Inside a dry, sealed box, a gearmotor must be held so that its pinion meshes at the right distance with a gear on fixed bearings. The datum is the point on the boss tops straight below the motor's face; x points toward the pinion and y toward the gear.

The motor's axis lies 27.55 mm up. The motor is 42 mm across, with a 25 mm pilot and four M3 holes on a 35 mm circle, and its body lies behind the face. The pinion, 42 mm across, starts 6 mm ahead. The gear's axis lies level with the motor's, at y = 51.75. Bosses for 3.5 mm screws stand at (-8, 26.75), (-8, 38.25) and (-31, 26.75), 3 mm locating pins at (-19.5, 26.75) and (-31, 38.25), and a plain rest at (-14, -14.25). The box wall is at y = -25. Tooth load is 87 N, about twice that at peak. 20,000 a year.

The mesh needs a stiff, repeatable seat, and the box is dry, so galvanised steel does. The part is an angle of 2 mm sheet, blanked and pierced in one die stroke, so its holes keep their places in each leg, then folded once.

The upright is 50 mm high. It takes the motor's pilot in a 25.1 mm hole and its screws in 3.4 mm holes. Plate and 2.4 mm screw heads reach 4.4 mm ahead of the face, which leaves 1.6 mm to the pinion.

The foot runs back under the motor and out to y = 44. There its three screws lie beside the motor, where a driver reaches them from above. Under the motor it lies on the plain rest.

The screw holes are 4 mm and locate nothing. Two 3.05 mm holes on the pins set the gear distance. The bend has a 2 mm inside radius.

The model, in CadQuery:

```python
"""Drive bracket. Its origin lies under the gearmotor's face, on the box's bosses."""

import cadquery as cq

CLEAR = 4
DRIVE_Z = 63.55
MODULE = 1.5
PINION_TEETH = 26
GEAR_TEETH = 43
GEARMOTOR_Y = -MODULE * (PINION_TEETH + GEAR_TEETH) / 2
GEARMOTOR_X = 48
GEARMOTOR_PCD = 35
GEARMOTOR_PILOT = 25
SHEET, SHEET_CORNER = 2, 4
BRACKET_Z, BRACKET_Y, BRACKET_L, BRACKET_H = 36, (-20.5, 44), 36.5, 50
BRACKET_SCREWS = [(40, -25), (40, -13.5), (17, -25)]
BRACKET_PINS = [(28.5, -25), (17, -13.5)]
DOWEL_D = 3

BRACKET_AXIS = DRIVE_Z - BRACKET_Z

foot = cq.Workplane("XY", origin=(-GEARMOTOR_X, -GEARMOTOR_Y, 0))
face = cq.Workplane("YZ", origin=(0, 0, BRACKET_AXIS))

bracket = (
    cq.Workplane("XZ", origin=(0, BRACKET_Y[1], 0))
    .moveTo(-BRACKET_L, 0)
    .lineTo(-SHEET, 0)
    .tangentArcPoint((SHEET, 2 * SHEET), relative=False)
    .lineTo(SHEET, BRACKET_H)
    .lineTo(0, BRACKET_H)
    .lineTo(0, 2 * SHEET)
    .tangentArcPoint((-SHEET, SHEET), relative=False)
    .lineTo(-BRACKET_L, SHEET)
    .close()
    .extrude(BRACKET_Y[1] - BRACKET_Y[0])
    .edges("(|Z and <X) or (|X and >Z)")
    .fillet(SHEET_CORNER)
)

bracket = (
    bracket
    .cut(foot.pushPoints(BRACKET_SCREWS).circle(CLEAR / 2).extrude(SHEET))
    .cut(foot.pushPoints(BRACKET_PINS).circle((DOWEL_D + 0.05) / 2).extrude(SHEET))
    .cut(face.circle((GEARMOTOR_PILOT + 0.1) / 2).extrude(SHEET))
    .cut(face.polarArray(GEARMOTOR_PCD / 2, 45, 360, 4).circle(3.4 / 2).extrude(SHEET))
)

result = bracket
```
